A log grapple's two jaws are driven by a single ram, and a rigid link between them makes them close together. Design the body of that link.

At each end it is welded to a turned eye, 40 mm in outside diameter and 54 mm long, which swings on a pin between two levers 56 mm apart. The eyes' axes are parallel and 451 mm apart. The body lies midway along the eyes.

When one jaw strikes a stump and the other is free, the link is pushed or pulled end to end, depending on which jaw it is, with up to 68 kN; the push is the worst case. The pins let it turn freely in the jaws' plane. Mud and bark fall on it. We need 300 a year.

A long bar under 68 kN of push fails by buckling before it fails by crushing, so stiffness sets the section. I make it 32 mm wide and 20 mm thick. Taken as pinned at both ends, Euler's formula gives π² × 210,000 × 21,333 / 451² = 217 kN across its thickness. That is 339 MPa, almost the 345 MPa at which 20 mm S355 yields, so the bar is too stocky for Euler. Johnson's formula gives 345 × (1 − 345 / (4 × 339)) = 257 MPa, or 165 kN, 2.4 times the load. An 8 mm plate of the same width would give way at 14 kN. The plain stress is only 68 kN / 640 mm² = 106 MPa, so S355 is enough, and it welds easily.

The bar is straight and laser-cut from 20 mm plate. Each end has a hollow of 20.15 mm radius that fits round the eye with a 0.15 mm gap. This sets the distance between the eyes in the welding jig. The bar doesn't bear on the eyes across the gap, so the weld carries the whole load. It is an 8 mm fillet all round, and its arcs on the two faces, 32 mm each, are enough alone: 68 kN / (2 × 32 × 5.6 mm²) = 190 MPa, where a fillet on S355 may bear about 240 MPa. The 32 mm width stays inside the eye's 40 mm, which leaves room for a weld all round. The cut edges are broken by 0.3 mm.

The part in CadQuery (millimetres):

```python
"""Timing bar."""

import math
import cadquery as cq

PIVOT_Y = 225  # jaw pivots, from the middle of the head's top
JAW_LEAD = 9  # degrees by which the narrow jaw leads the wide one
SEAM = 0.15  # fit-up gap of a curved or enclosed weld seam
EDGE_BREAK = 0.3  # on the cut edges of long plates and tubes, which don't go in the tumbler and are brushed at the bench
BOSS_D = 40  # pivot bosses, collars and bar eyes
LEVER_ARM, LEVER_ANGLE = 52.5, 127.5  # ram pin
LINK_ARM = 51.5  # the link pin lies opposite; its arm keeps the wide blade clear of the narrow tines to the end of the stroke
BAR_T, BAR_W = 20, 32  # with the wide jaw blocked it is pushed with 68 kN
NARROW, WIDE = -1, 1


def polar(r, angle, about=(0, 0)):
    return about[0] + r * math.cos(math.radians(angle)), about[1] + r * math.sin(math.radians(angle))


def in_jaw(jaw, arm):
    """A lever pin of a jaw, as (y, z) from the middle between the pivots."""
    y, z = polar(arm, LEVER_ANGLE - (JAW_LEAD if jaw == NARROW else 0), (PIVOT_Y, 0))
    return jaw * y, z


BAR_ENDS = in_jaw(NARROW, -LINK_ARM), in_jaw(WIDE, LEVER_ARM)
BAR_L = math.dist(*BAR_ENDS)

bar = (
    cq.Workplane("XY")
    .moveTo(BAR_L / 2, 0)
    .rect(BAR_L - BOSS_D * 0.7, BAR_W)
    .extrude(BAR_T)
    .pushPoints([(0, 0), (BAR_L, 0)])
    .circle(BOSS_D / 2 + SEAM)
    .cutBlind(BAR_T)
)

# the cut edges on both faces
result = bar.faces("|Z").edges().chamfer(EDGE_BREAK)
```
